- Keeps spilled liquid on an instrument's deck from running over its rear edge, above electrical sockets, and over its right edge, above an open slot.
- Datum: the deck's rear and right edges. Left and right are as seen from the rear.
- At the left it must meet a rail whose side face lies 310 mm from the right edge.
- Screw caps at the rear reach 27 mm in from the rear edge; the rim passes in front of them.
- A bracket on the deck comes to 25 mm from the right edge.
- At the front the deck is flat up to 337 mm from the rear edge.
- The deck is 2.28 mm painted sheet. It can be drilled, and its underside is accessible.
- Hands and hoses lie across the rim.
- Make 200 a year, without special tools.

Two straight runs and one corner can be a single bent rod, which leaves no joint to leak where the runs meet. I choose 9.525 mm round bar: high enough to hold back a spill, and smooth under hoses and hands. The T4 temper bends more readily than T6, and the 24 mm centre-line radius is 2.5 times the diameter.

The rear run lies 32.5 mm from the rear edge, so its near side clears the caps by 0.7 mm. It ends against the rail. The right run lies 10 mm from the right edge and stops at 337 mm, where the flat ends. If it stopped at 330 mm, 7 mm of level edge would stay open, where liquid can round the rod's end and run over above the slot. The cut front end would be sharp where hands lie, so its edge gets a 0.5 mm chamfer before painting.

Five M3 holes are tapped from below, three in the rear run and two in the side run, so no screw shows or collects liquid. The threads are 5.5 mm deep, and the drilled holes stop 2.5 mm under the top. The rod is bedded in silicone, because a round bar touches the deck only along a line.

The part in CadQuery (millimetres):

```python
"""Rim. The black rim along the deck's rear and right edges; its origin is the corner of its centre line, where the two straight runs would meet.

x runs to the right as seen from the rear, y to the front, z up. The places below count from the deck's middle, 165 mm from its right edge, and from its rear edge.
"""

import cadquery as cq

pitch = {3: 0.5, 4: 0.7, 5: 0.8}
rail_x = -145  # the rail's side face, which the rim meets
rim_d, rim_thread = 9.525, 5.5
rim_x, rim_y, rim_r, rim_end = 155, 32.5, 24, 337  # the right run ends where the deck's flat does
rim_chamfer = 0.5  # on the free front end, where hands lie
rim_screws = [(-105, rim_y), (0, rim_y), (100, rim_y), (rim_x, 110), (rim_x, 305)]


def blind_tapped(places, d, depth):
    """A thread, and the tap drill's hole three pitches deeper, at the given places."""
    thread = places.circle(d / 2).extrude(depth)
    drill = places.circle((d - pitch[d]) / 2).extrude(depth + 3 * pitch[d])
    return thread.union(drill)


path = (
    cq.Workplane("XY")
    .moveTo(rail_x - rim_x, 0)
    .lineTo(-rim_r, 0)
    .tangentArcPoint((0, rim_r), relative=False)
    .lineTo(0, rim_end - rim_y)
)
rim = (
    cq.Workplane("YZ", origin=(rail_x - rim_x, 0, 0))
    .circle(rim_d / 2)
    .sweep(path)
    .faces(">Y")
    .edges()
    .chamfer(rim_chamfer)
)
screws = cq.Workplane("XY", origin=(-rim_x, -rim_y, -rim_d / 2)).pushPoints(rim_screws)
rim = rim.cut(blind_tapped(screws, 3, rim_thread))

result = rim
```
